The beater of a 150 g combat robot spins on two ball bearings round a shaft that stands still. The same shaft ties the robot's side plates together. All distances in mm.

- Plates: 1.6 thick, inner faces 81 apart, each with a 4.6 hole for the shaft.
- Outside each plate sits a plastic washer, 3.2 high with a 4.8 bore, then an M3 x 8 screw into the shaft. The washer must not carry the screw's tension.
- Bearings have 6 mm bores and are 4 wide. The left one starts 9.5 from the left plate; the right one ends 14.9 from the right plate.
- The beater, bearings in place, slides on from the left end by hand.
- A hit puts 550 N on the shaft for half a millisecond, at worst all on one bearing.
- The robot has no grams to spare. One shaft a year.

Bending sets the section. With the whole hit on the right bearing the moment is 550 x 16.9 x 64.1 / 81 = 7,360 N mm. A 5.96 mm tube with a 2.5 bore has a modulus of 20.1 mm³, so it sees 365 MPa. 7075-T6 yields at about 460, and the same shaft in steel would add about 9.5 g.

It is turned from tube, whose 2.5 bore is already the tapping size for M3. The threads run 9.5 mm deep from each end.

Shoulders 81 mm apart set the plates' distance. Beyond them, spigots of 4.55 diameter are 4.8 long, exactly plate plus washer. That leaves nothing for tolerance: with a plate or washer 0.1 too thick, the screw head meets the plastic first and the washer carries tension. So before the screws go in, each washer is rubbed down on its plate side until the spigot stands 0.05 to 0.1 proud of it. The screw heads then pull up on the metal, and the washers carry no tension.

The journals are 5.96, reaching 15 mm from the left shoulder and 20 from the right, so both bearings sit fully on them. Between them the waist drops to 5.86, and the right bearing passes over it freely during assembly.

CAD program (CadQuery, mm):

```python
"""Weapon shaft. z = 0 is its left shoulder; the journals take MR126 and MF126 bearings."""

import cadquery as cq

LEAD_IN = 0.3
HALF_GAP = 40.5
PLATE_T = 1.6
JOURNAL_D, WAIST_D, WAIST_RAMP = 5.96, 5.86, 1  # the right bearing passes freely over the waist
SPIGOT_D = 4.55
SHOULDER_BREAK = 0.15
SHAFT_THREAD_L, SHAFT_BORE = 9.5, 2.5  # a tube whose bore takes the M3 tap
JOURNALS = (15, 20)  # lengths from the left and the right shoulder
WASHER_BASE_T = 0.8
WASHER_STEPS, WASHER_RISE = 8, 0.3
WASHER_H = WASHER_BASE_T + WASHER_STEPS * WASHER_RISE
SPIGOT_L = PLATE_T + WASHER_H  # once the washer is rubbed down, the screw is drawn tight on the spigot and the plastic carries no preload


spigot, journal, length = SPIGOT_D / 2, JOURNAL_D / 2, 2 * HALF_GAP
left, right = ([(SHAFT_BORE / 2, -SPIGOT_L), (spigot - LEAD_IN, -SPIGOT_L), (spigot, LEAD_IN - SPIGOT_L), (spigot, 0), (journal - SHOULDER_BREAK, 0),
                (journal, SHOULDER_BREAK), (journal, long), (WAIST_D / 2, long + WAIST_RAMP)] for long in JOURNALS)
section = left + [(r, length - z) for r, z in reversed(right)]
shaft = (
    cq.Workplane("XZ")
    .polyline(section).close()
    .revolve(360, (0, 0, 0), (0, 1, 0))
    .faces("<Z").workplane(origin=(0, 0, 0)).hole(3, SHAFT_THREAD_L)  # M3
    .faces(">Z").workplane(origin=(0, 0, 0)).hole(3, SHAFT_THREAD_L)  # M3
)

result = shaft
```
